A packaged steam boiler stands on a steel base. Under each end of its lower drum, a beam runs from front to rear and carries the drum's saddle.

- The beam lies on a concrete foundation along its whole length. The saddle's foot is 640 mm above the concrete.
- Distances are from the beam's front end. The saddle's body bears from 6,780 to 7,620 mm and presses down with 650 kN when the boiler is full. As the drum warms up, the saddle slides 16 mm across the beam.
- A 20 mm stiffener is welded to each side of the web at 7,200 mm. It reaches from flange to flange, and out to their edges.
- Two M36 saddle bolts come down at 6,710 and 7,690 mm, 30 mm to opposite sides of the centreline: seen from the front, the first to the left and the second to the right. They reach 30 mm below the saddle's foot. In a crane lift the beam hangs from them with its long front end free, so the front one pulls up with about 120 kN.
- Beams 400 mm deep and 300 mm wide meet it at 150, 3,650 and 7,755 mm, 40 mm above the concrete.
- M36 anchors stand at 650 and 6,350 mm, 100 mm to either side of the centreline.
- It stands outdoors by the sea.
- 24 a year.

The beam must carry a saddle, take in three lower beams and hold down the boiler. A sawn I-section in S355 does this with a few drilled holes.

It is 640 mm deep, with a 13.5 mm web and flanges of 300 × 26 mm. That leaves 588 mm between the flanges, so the 400 mm beams pass in and butt against the web. The rolled section has roots of 27 mm radius, which the program leaves out; to clear the lower one, the beams' lower corners need a bevel 4 mm long and 13 mm high. Its length of 7,905 mm ends flush with the outermost of them.

Under the saddle the web carries 650,000 / (13.5 × 840) = 57 MPa.

The sliding saddle also pushes the top flange sideways, at a friction of 0.3 with 195 kN. Even with both flanges held flat, a bare web would bend at 195,000 × 588 / 2 / (840 × 13.5² / 6) = 2,250 MPa, far beyond the 355 MPa of S355. So the boiler must not be fired on this beam without the stiffeners under the saddle.

The saddle bolts stand off the centreline because their tips come through the flange and would hit the web. At 30 mm, an M36 shank clears the web by 5 mm. A nut 55 mm across flats would not fit there, so the top flange itself is tapped, through its full 26 mm. On the web's side the root lies under these holes, so they are drilled and tapped right through it, up to 11 mm deeper.

The anchor holes are 39 mm for M36. They lie 93 mm from the web's face, which leaves room for a spanner.

CAD program (OpenSCAD, mm):

```openscad
// Cross beam, along Z from its front end. DRUM_Y, BASE_Y, BASE_END and ANCHOR_Y count from a line 250 mm in front of that end.

$fn = 96;

DRUM_Y = 7450;
CROSS_BEAM = [640, 300, 13.5, 26];  // depth, width, web, flange
BASE_Y = 250;
BASE_END = 8155;
SADDLE_BOLT = [30, 490];
SADDLE_THREAD = 36;
ANCHOR_HOLE = 39;  // for M36
ANCHOR_Y = [900, 6600];
eps = 0.01;

// An I-section along Z with its depth along Y.
module beam(section, length) {
    depth = section[0];
    width = section[1];
    web = section[2];
    flange = section[3];
    linear_extrude(length) {
        square([web, depth], center = true);
        for (side = [-1, 1])
            translate([0, side * (depth - flange) / 2])
                square([width, flange], center = true);
    }
}

// A hole along Y through the flange whose outer face it is centred on.
module flange_hole(d) {
    rotate([90, 0, 0])
        cylinder(d = d, h = 2 * (CROSS_BEAM[3] + eps), center = true);
}

// The anchors and the saddle's bolts in a beam that begins at that y.
module cross_beam_holes(start) {
    depth = CROSS_BEAM[0];
    width = CROSS_BEAM[1];
    for (side = [-1, 1]) {
        for (y = ANCHOR_Y)
            translate([side * width / 3, -depth / 2, y - start])
                flange_hole(ANCHOR_HOLE);
        translate([-side * SADDLE_BOLT[0], depth / 2, DRUM_Y + side * SADDLE_BOLT[1] - start])
            flange_hole(SADDLE_THREAD);
    }
}

start = BASE_Y;

difference() {
    beam(CROSS_BEAM, BASE_END - start);
    cross_beam_holes(start);
}
```
